Each cell has a pair of clear upper doors, and this is the upright on the free edge of a door, where the two meet. 60 a year. A door is 1,078 mm high and weighs about 7 kg; it hangs from the opposite upright, and its locks are on the top and bottom rails.

Both rails are 30 x 30 slotted profile with an 8 mm slot, and their centre lines are 15 mm from the door's ends. Each has an M8 button screw in its end, with a 14 mm head and a 5 mm hexagon socket. The joint must not show from the front, and must come apart for a new pane. The pane is 5 mm thick and sits with a gasket in 8 mm slots on all four sides. The other door's edge is 4 mm away, so nothing may stand out on that side.

The rails already use slotted 30 x 30 profile in 6063-T6, and the same bar suits the upright: its slot takes the pane's gasket and the heads of the rails' screws. It is sawn to 1,078 and anodised black.

The screw heads slide along the slot from the upright's end, so no bracket is needed and the outer face stays flat toward the other door. To tighten them, a key has to reach the sockets through the upright. I drill a 6.5 mm hole right across it at each rail's centre line, 524 above and below the middle. That passes a 5 mm hexagon key, 5.8 over its corners. The holes run in the plane of the door and open in the slots, so they don't show from the front.

Drilling in a jig keeps both holes on the rails' centre lines. The ends stay as sawn, without threads or bushes, because the door turns on the other upright. For a new pane, the door is lifted off, the top rail's two screws are loosened, one of them through this stile, and the rail slides up and off.

The model, in CadQuery:

```python
"""Upper meeting stile."""

import cadquery as cq

CELL, CORNER_R, CORE_D, CORNER_VOID = 30, 2, 6.8, 3.5
SLOT_W, SLOT_LIP, SLOT_INNER, SLOT_KNEE, SLOT_DEPTH = 8.2, 2.1, 16.5, 5, 9
KEY_HOLE = 6.5  # concealed joints: a button screw in the core, a hole for the key
TOP_Z = 1930
DECK_UNDER = 815
UPPER_H = TOP_Z - CELL - DECK_UNDER
DOOR_SILL_GAP = 3
DOOR_HEAD_GAP = 4
UPPER_DOOR_H = UPPER_H - DOOR_SILL_GAP - DOOR_HEAD_GAP
SIDES = (-1, 1)


def t_slot():
    """The slot's outline under a face at y = 0."""
    floor = SLOT_INNER / 2 - (SLOT_DEPTH - SLOT_KNEE)
    half = [(SLOT_W / 2, 0), (SLOT_W / 2, -SLOT_LIP), (SLOT_INNER / 2, -SLOT_LIP), (SLOT_INNER / 2, -SLOT_KNEE), (floor, -SLOT_DEPTH)]
    return [(-x, y) for x, y in half] + half[::-1]


def profile(length, keys_y=()):
    """A length of 30 x 30 profile along z about its middle. keys_y: (x, z) of key holes across it."""
    bar = (
        cq.Workplane("XY")
        .box(CELL, CELL, length)
        .edges("|Z")
        .fillet(CORNER_R)
        .faces(">Z")
        .workplane(origin=(0, 0, 0))
        .hole(CORE_D)
        .faces(">Z")
        .workplane(origin=(0, 0, 0))
        .rect(CELL - 2 * CORNER_VOID, CELL - 2 * CORNER_VOID, forConstruction=True)
        .vertices()
        .hole(CORNER_VOID)
    )

    slot = cq.Workplane("XY", origin=(0, CELL / 2, 0)).polyline(t_slot()).close().extrude(length / 2, both=True)
    for k in range(4):
        bar = bar.cut(slot.rotate((0, 0, 0), (0, 0, 1), 90 * k))

    if keys_y:
        keys = cq.Workplane("XZ", origin=(0, CELL / 2, 0)).pushPoints(keys_y).circle(KEY_HOLE / 2).extrude(CELL)
        bar = bar.cut(keys)
    return bar


height = UPPER_DOOR_H

result = profile(height, keys_y=[(0, s * (height - CELL) / 2) for s in SIDES])
```
